Operators change the laser nozzle through a window in the hood's front. Design the sliding leaf that closes it and frames the safety pane. It lifts by hand and has to stay where it is left.

Heights are from the hood's lower edge.

- Opening: 580 mm wide, up to 562 mm. The leaf's middle runs 47 mm behind the front sheet, which leaves 45 mm between them.
- Side grooves: 5 mm wide, their floors 600 mm apart, running from 7 to 1,019 mm. Their ends are round and stop a 4 mm leaf 1 mm short, at 8 and 1,018 mm. It must rise 420 mm.
- Pane: 524 x 502 x 6 mm, 1.9 kg, with four M4 holes, 430 mm apart across and 482 mm up.
- Handle: 0.4 kg, two M6 screws 380 mm apart. It reaches out through the opening.
- A friction gas spring of 60 N pushes up at one side. Its eye, on an M6 screw 16 mm in from the opening's edge, is at 583 mm when shut.
- The interlock's magnet sits 15 mm in from the other edge, at 43 mm, on two M4 screws 22 mm apart, one above the other.

No laser light may pass at its sides or top. 200 a year.

The leaf is one flat piece of 4 mm sheet, 599.4 x 590 mm.

**Light.** Its sides stand 9.7 mm deep in the grooves. Shut, its top overlaps the front sheet by 36 mm. That alone is not light-tight: through the 45 mm between them, light that the roof throws down at more than 39° would fall over the leaf and out of the opening. So the leaf carries a lip on its outer face: an aluminium angle of 40 x 15 x 2 mm, 578 mm long, its 40 mm leg level and toward the front sheet. A brush strip on top of that leg closes the last 5 mm to the sheet, and the 1 mm to the guide at each end. Shut, the lip's top is at 578 mm, 16 mm above the opening's edge; with the door up it is at 998 mm. Three M4 x 6 screws hold it from the front. It sits 2 mm below the spring's M6 screw, whose tip stands 1 mm out of the leaf.

**Weight.** A cut-out of 508 x 462 mm leaves about 3.7 kg of steel. With pane, handle, the spring's moving tube and 0.2 kg of lip, some 6.5 kg or 64 N hangs on the 60 N spring, whose friction holds the rest. So the door stays at any height.

**Pane.** It lies against the inside and overlaps the cut-out by 8 mm at the sides and 20 mm above and below, where its four M4 screws have their threads.

**Handle.** Its screws sit 31 mm above the lower edge. With the door up, the handle is at 459 mm, still within the 562 mm opening. At mid-height it would strike the front sheet.

Threads for magnet, spring and lip are tapped in the same sheet. S235 is laser-cut, tapped and powder coated; nothing needs bending.

CAD program (CadQuery, mm):

```python
"""Window door.

The origin is the middle of its lower edge, on its inner face; shut, that edge is 8 mm above the hood's.
Seen from the front, x runs to the left, y up and z into the hood.
"""

import cadquery as cq


def both(half, middle=0):
    return (middle - half, middle + half)


def grid(xs, ys):
    return [(x, y) for x in xs for y in ys]


CLEARANCE = {6: 6.6}
HOOD_LOW = 1268
WINDOW_X = (25, 605)
GROOVE = 10
DOOR_T = 4
DOOR_H = 590
DOOR_LIFT = 420
DOOR_X, DOOR_Z, GUIDE_L = sum(WINDOW_X) / 2, HOOD_LOW + 8, DOOR_H + DOOR_LIFT + 16
DOOR_W = WINDOW_X[1] - WINDOW_X[0] + 2 * GROOVE - 0.6
PANE = (both(262), (58, 560))
PANE_SCREWS = grid(both(215), both(241, sum(PANE[1]) / 2))
HANDLE_Y = 31
HANDLE_SCREWS = grid(both(190), [HANDLE_Y])
STRUT_X, STRUT_LOW, STRUT_L = WINDOW_X[1] - 16, HOOD_LOW + GUIDE_L / 2 - 470, 540
MAGNET_SCREWS = grid([DOOR_X - WINDOW_X[0] - 15], both(11, STRUT_LOW - DOOR_Z))
LIP_SCREWS = grid((-250, 0, 250), [563])  # for the angle that stops light over the leaf; it ends below the spring's screw

window = (
    cq.Workplane("XY")
    .moveTo(0, sum(PANE[1]) / 2)
    .rect(2 * (PANE[0][1] - 8), PANE[1][1] - PANE[1][0] - 40)
    .extrude(-DOOR_T)
    .edges("|Z")
    .fillet(8)
)

door = (
    cq.Workplane("XY")
    .moveTo(0, DOOR_H / 2)
    .rect(DOOR_W, DOOR_H)
    .extrude(-DOOR_T)
    .edges("|Z")
    .fillet(2)
    .cut(window)
    .pushPoints(PANE_SCREWS + MAGNET_SCREWS + LIP_SCREWS)
    .hole(4)
    .pushPoints(HANDLE_SCREWS)
    .hole(CLEARANCE[6])
    .pushPoints([(DOOR_X - STRUT_X, STRUT_LOW + STRUT_L - DOOR_Z)])
    .hole(6)
)

result = door
```
